Under the 1.5 mm stainless deck of a laboratory syringe pump we need a member that ties the drive housing to the syringe block. In use, 196 N pushes the two apart, acting up to 55 mm above the deck, and 530 N in a jam. Measure from the deck's centre, x to the right and y to the back. M4 screws come up into the housing at x = -128 and -108 and into the block at 96 and 124, all at y = ±39. M4 set screws are reached at x = -102.5 and 91.5, y = ±29.

A belt and motor plate pass through the deck between x = -129 and -109, y = ±22.5. A 14 mm spring passes at (107.5, 27). A sensor hangs from M3 screws at (-65.75, 0) and (-46.75, 0), and a small ledge from one at (107.5, 12). There is room for 274 x 100 mm, and 7 mm down to the motor when it is raised. We build 400 a year.

The deck alone is too limp for this load. Down to the plate's middle the moment is 196 N × 59 mm = 11.6 N m, and a 90 mm strip of 1.5 mm stainless has a bending stiffness of only about 5 N m². A flat plate of 6061-T6, 90 mm wide and 5 mm thick, has 65 N m². Carrying the whole moment by itself, it sees 11 600 × 2.5 / 906 = 32 MPa at the sensor's holes, and 86 MPa in a jam. The plate is weakest where the cut-out for belt and motor plate ends, 1 mm from the housing's inner screws: cut-out and screw holes leave 38 mm of width there, and up to the whole moment can pass. That makes at most 11 600 × 2.5 / 396 = 73 MPa, and 197 MPa in a jam, still under the alloy's yield of 240 MPa. It also leaves 2 mm under it when the motor is raised.

At 270 mm long it reaches past all eight block screws. It is laser-cut, with 3 mm outer corners. The cut-out for belt and motor plate runs out through the left end, and its inner corners have a 1 mm radius.

The M4 holes are 4.5 mm, for the block screws and for the key that reaches the set screws. The spring gets a 15.5 mm hole. The sensor's and the ledge's holes are tapped M3 straight into the plate, so neither needs a nut.

CAD program (FreeCAD, mm):

```python
"""Bed. Stiffens the deck between the two blocks"""

import math

import FreeCAD as App
import Part
from FreeCAD import Vector

Z = Vector(0, 0, 1)
CLEAR = {3: 3.4, 4: 4.5, 5: 5.5}


def pattern(us, vs):
    return [(u, v) for u in us for v in vs]


ROD_Y = 29
HOUSING_X = -97
BLOCK_X = 86
FIXED_W = 7
BEARING_WALL = 3
BEARING_X, PLATE_T = -BEARING_WALL - FIXED_W, 3
BAY_X = BEARING_X - PLATE_T - 0.5
HOUSING_FEET = pattern((-31, -11), (-39, 39))
BLOCK_FEET = pattern((10, 38), (-39, 39))
DECK_HOLES = [(HOUSING_X + x, y) for x, y in HOUSING_FEET] + [(BLOCK_X + x, y) for x, y in BLOCK_FEET]
ROD_LOCK = 5.5  # set screw from the block's face
ROD_SCREWS = pattern((HOUSING_X - ROD_LOCK, BLOCK_X + ROD_LOCK), (-ROD_Y, ROD_Y))  # reached through bed and deck
BED_L, BED_W, BED_T = 270, 90, 5
BELT_SLOT_X, BELT_SLOT_L, BELT_SLOT_W = -119, 20, 45
MOTOR_X = HOUSING_X + BAY_X
MOTOR_L = 40
DISC_X = MOTOR_X + MOTOR_L + 2
DISC_T = 1.5
DISC_L = 13
SENSOR_X = DISC_X + DISC_L - DISC_T / 2
SENSOR_HOLES = pattern((SENSOR_X - 9.5, SENSOR_X + 9.5), (0,))
POST_X = 21.5
POST_Y = 27
WELL_D = 15.5
LEDGE = (BLOCK_X + POST_X, POST_Y - 15)


def level(z, points):
    """Points (x, y) on the plane at z."""
    return [(x, y, z) for x, y in points]


def bore(shape, points, into, d, depth):
    return shape.cut([Part.makeCylinder(d / 2, depth, Vector(*p), into) for p in points])


def rounded(corners):
    """A face through square corners (u, v, radius)."""
    points = [Vector(u, v, 0) for u, v, r in corners]
    arcs = []
    for i, (u, v, r) in enumerate(corners):
        p = points[i]
        back = (points[i - 1] - p).normalize()
        ahead = (points[(i + 1) % len(points)] - p).normalize()
        middle = p + (back + ahead) * (r * (1 - math.sqrt(0.5)))
        arcs.append((p + back * r, middle, p + ahead * r))
    edges = []
    for i, (start, middle, end) in enumerate(arcs):
        edges.append(Part.LineSegment(arcs[i - 1][2], start).toShape())
        edges.append(Part.Arc(start, middle, end).toShape())
    return Part.Face(Part.Wire(edges))


def bed_corners():
    x, y, notch, half = BED_L / 2, BED_W / 2, BELT_SLOT_X + BELT_SLOT_L / 2, BELT_SLOT_W / 2
    return [(-x, -y, 3), (x, -y, 3), (x, y, 3), (-x, y, 3), (-x, half, 3), (notch, half, 1), (notch, -half, 1), (-x, -half, 3)]


bed = rounded(bed_corners()).extrude(Vector(0, 0, BED_T))
bed = bore(bed, level(0, DECK_HOLES + ROD_SCREWS), Z, CLEAR[4], BED_T)
bed = bore(bed, level(0, [*SENSOR_HOLES, LEDGE]), Z, 3, BED_T)
bed = bore(bed, [(BLOCK_X + POST_X, POST_Y, 0)], Z, WELL_D, BED_T)

result = bed
Part.show(result)
```
